- 24,000 a year, twelve in each laboratory centrifuge.
- Holds one 15 mL conical tube: 16.9 mm across, 120 mm long, the last 22 mm conical, cap up to 23.5 mm. The tube goes in and out by hand from above.
- Hangs in a steel ring that swings 90°. Heights are from the ring's swing axis.
- Ring: bore 22.6 mm at height −4 mm, 22.8 mm at 10.1 mm, then a 90° countersink to 24.6 mm at 11 mm. The sleeve drops in from above and lifts out by hand.
- The tube's tip rests at −86 mm.
- Room: 96 mm below and outside the axis. Above the ring, a slot 33 mm wide takes the holder when level, up to height 18 mm.
- Load at 3,500 rpm: about 600 N along the sleeve, tube included; the tube alone gives 375 N.
- Autoclaved at 121 °C; meets water and ethanol.

At speed the tube pushes into the closed end with 375 N, so the floor is a cone that carries the tube's own cone and not just its tip. Medical polypropylene stands the 121 °C autoclave, and 24,000 a year pays for a mould.

The bore narrows only from 17.5 to 17.3 mm. With 0.5° of draft it would change by 1.4 mm over its 78 mm, and the tube would sit loose. The outside does have 0.5°, which thins the wall from 2.4 mm at the top to 1.8 mm above the cone. There the section is 108 mm²: 600 / 108 = 5.6 MPa.

The collar rests on a 90° cone that matches the ring's countersink. They share 67 mm² seen along the axis, so 600 N gives 9 MPa, and the pull goes into the wall without a flat shoulder to bend.

The flared rim, 16 mm above the swing axis, leaves 18 mm of tube to grip.

The part in build123d (millimetres):

```python
"""Sleeve."""

from math import radians, tan
from build123d import *

RING_Z = (-4, 11)
SLEEVE_D, SLEEVE_DRAFT, COLLAR_D, COLLAR_H = 22.2, 0.5, 26, 5
SINK_D = 24.6  # the collar lies in a countersink, so that its pull doesn't bend the sleeve's wall
TUBE_BORE, TUBE_CONE, TUBE_TIP = 17.4, 22, -86  # 15 mL conical tube, 16.9 x 120
SLEEVE_WALL = (SLEEVE_D - TUBE_BORE) / 2


def turned(*points, round_at=(), radius=1):
    """A solid of revolution about z, from its (r, z) outline."""
    with BuildPart() as p:
        with BuildSketch(Plane.XZ) as s:
            Polygon(*points)
            if round_at:
                fillet([s.vertices().sort_by_distance(points[k])[0] for k in round_at], radius)
        revolve()
    return p.part


def sink(d):
    """The point of a ring's countersink that is d across."""
    return d / 2, RING_Z[1] + (d - SINK_D) / 2


r, bore, seat, knee = SLEEVE_D / 2, TUBE_BORE / 2, RING_Z[1], TUBE_TIP + TUBE_CONE

result = turned((0, TUBE_TIP - SLEEVE_WALL), (4, TUBE_TIP - SLEEVE_WALL), (r - (seat - knee) * tan(radians(SLEEVE_DRAFT)), knee - 1.5), sink(SLEEVE_D), sink(COLLAR_D), (COLLAR_D / 2 - 0.2, seat + COLLAR_H),
              (bore + 1.3, seat + COLLAR_H), (bore + 0.05, seat + COLLAR_H - 2), (bore - 0.05, knee), (2, TUBE_TIP), (0, TUBE_TIP), round_at=(1, 5, 6, 9), radius=1.2)
```
